Needed: 80 pistons a year for a piston-ported two-stroke with a 46.00 mm iron bore, 38 mm stroke, 7,000 rpm and 7 kN of peak gas force. Heights run from the axis of its floating pin, 12 mm in diameter and 35 mm long, on which a rod eye 12 mm wide and 22 mm across swings by 14° to each side: at top dead centre the head is at +23, the exhaust port's lower edge at −16 and must stay covered, and the intake's upper edge at −23 and must be open; at bottom dead centre the exhaust's lower edge is at +22 and must be clear. One 1.5 mm ring seals it, and the ring's gap has to stay between ports, at 45° to the pin.

The ports fix the length. The crown stands at +22, which leaves 1 mm to the head and clears the exhaust at the bottom. The foot stands at −22, which covers the exhaust and opens the intake at the top.

A356 is a silicon alloy that expands less than most aluminium. It is turned from cast and heat-treated bar, since eighty a year would not repay a die. The crown runs hottest, so the piston is tapered when cold: 45.89 mm at the foot, 45.84 at the pin, 45.76 under the ring and 45.68 at the top land.

A slot 13 mm wide makes room for the rod and leaves a 6 mm crown. On each side 11 mm of boss carries the pin at 7,000 / (2 × 12 × 11) = 27 MPa. Circlip grooves beyond the pin's ends give it 0.2 mm of float each way.

Four 8 mm holes and a hollow skirt take out weight. A small peg hole in the ring groove keeps the ring from turning.

CAD program (FreeCAD, mm):

```python
"""Piston. Along z from its pin, which lies along y and floats between two circlips."""

import FreeCAD as App
import Part
from FreeCAD import Vector

LEAD = 0.5
SLIP = 0.02
BORE = 46
PISTON_D, PISTON_LAND = (45.89, 45.84, 45.76), 45.68  # cold: the skirt at its foot, at the pin and under the ring, and the top land; it grows straight when hot
PISTON_HALF, PISTON_SKIRT, PISTON_SLOT, PISTON_CROWN = 22, (41, 12), (36, 13), 6
PISTON_HOLES, PISTON_HOLE = [(x, y) for x in (-12, 12) for y in (-9, 9)], (8, 34)  # they lighten it beside the pin's bosses
WRIST_PIN, RING_GROOVE = (12, 35, 8), (42, 16, 1.6)  # groove: diameter, height over the pin, width
CIRCLIP_GROOVE, CIRCLIP_Y = (12.5, 1.1), WRIST_PIN[1] / 2 + 0.2  # DIN 472 12 x 1
PEG, PEG_R, PEG_ANGLE = (1.5, 8), 22, 45  # keeps the ring's gap between the ports
X, Y, Z = Vector(1, 0, 0), Vector(0, 1, 0), Vector(0, 0, 1)


def outline(points):
    """A closed face through points (x, z)."""
    corners = [Vector(x, 0, z) for x, z in points]
    return Part.Face(Part.makePolygon(corners + corners[:1]))


def slot(length, width, z):
    """A face with round ends, along x at height z."""
    r = width / 2
    c = length / 2 - r
    return Part.Face(Part.Wire([
        Part.LineSegment(Vector(-c, -r, z), Vector(c, -r, z)).toShape(),
        Part.Arc(Vector(c, -r, z), Vector(c + r, 0, z), Vector(c, r, z)).toShape(),
        Part.LineSegment(Vector(c, r, z), Vector(-c, r, z)).toShape(),
        Part.Arc(Vector(-c, r, z), Vector(-c - r, 0, z), Vector(-c, -r, z)).toShape(),
    ]))


def drill(shape, places, d, depth):
    """Holes in shape from each place, a point and the way to drill."""
    for point, way in places:
        shape = shape.cut(Part.makeCylinder(d / 2, depth, point, way))
    return shape


PISTON_SIDE = [(PISTON_D[0] / 2 - LEAD, -PISTON_HALF), (PISTON_D[0] / 2, LEAD - PISTON_HALF), (PISTON_D[1] / 2, 0), (PISTON_D[2] / 2, RING_GROOVE[1])]
PISTON_TOP = [(PISTON_LAND / 2, RING_GROOVE[1]), (PISTON_LAND / 2, PISTON_HALF - LEAD), (PISTON_LAND / 2 - LEAD, PISTON_HALF)]
PEG_TURN = App.Rotation(Z, PEG_ANGLE)
PEG_SEAT = (PEG_TURN.multVec(Vector(PEG_R, 0, RING_GROOVE[1] + RING_GROOVE[2] / 2)), PEG_TURN.multVec(Vector(-1, 0, 0)))
CIRCLIP_SEATS = [(Vector(0, side * CIRCLIP_Y, 0), Vector(0, side, 0)) for side in (-1, 1)]

d, z, w = RING_GROOVE
piston = outline([(0, -PISTON_HALF), *PISTON_SIDE, *PISTON_TOP, (0, PISTON_HALF)]).revolve(Vector(0, 0, 0), Z, 360)
groove = Part.makeCylinder(BORE, w, Vector(0, 0, z)).cut(Part.makeCylinder(d / 2, w, Vector(0, 0, z)))
piston = piston.cut(groove)
piston = drill(piston, [(Vector(0, 0, -PISTON_HALF), Z)], *PISTON_SKIRT)
piston = piston.cut(slot(*PISTON_SLOT, PISTON_HALF - PISTON_CROWN).extrude(Vector(0, 0, -2 * PISTON_HALF)))
piston = drill(piston, [(Vector(x, y, -PISTON_HALF), Z) for x, y in PISTON_HOLES], *PISTON_HOLE)
piston = drill(piston, [(Vector(0, -BORE, 0), Y)], WRIST_PIN[0] + SLIP, 2 * BORE)
piston = drill(piston, CIRCLIP_SEATS, *CIRCLIP_GROOVE)
piston = drill(piston, [PEG_SEAT], *PEG)

result = piston.removeSplitter()
Part.show(result)
```
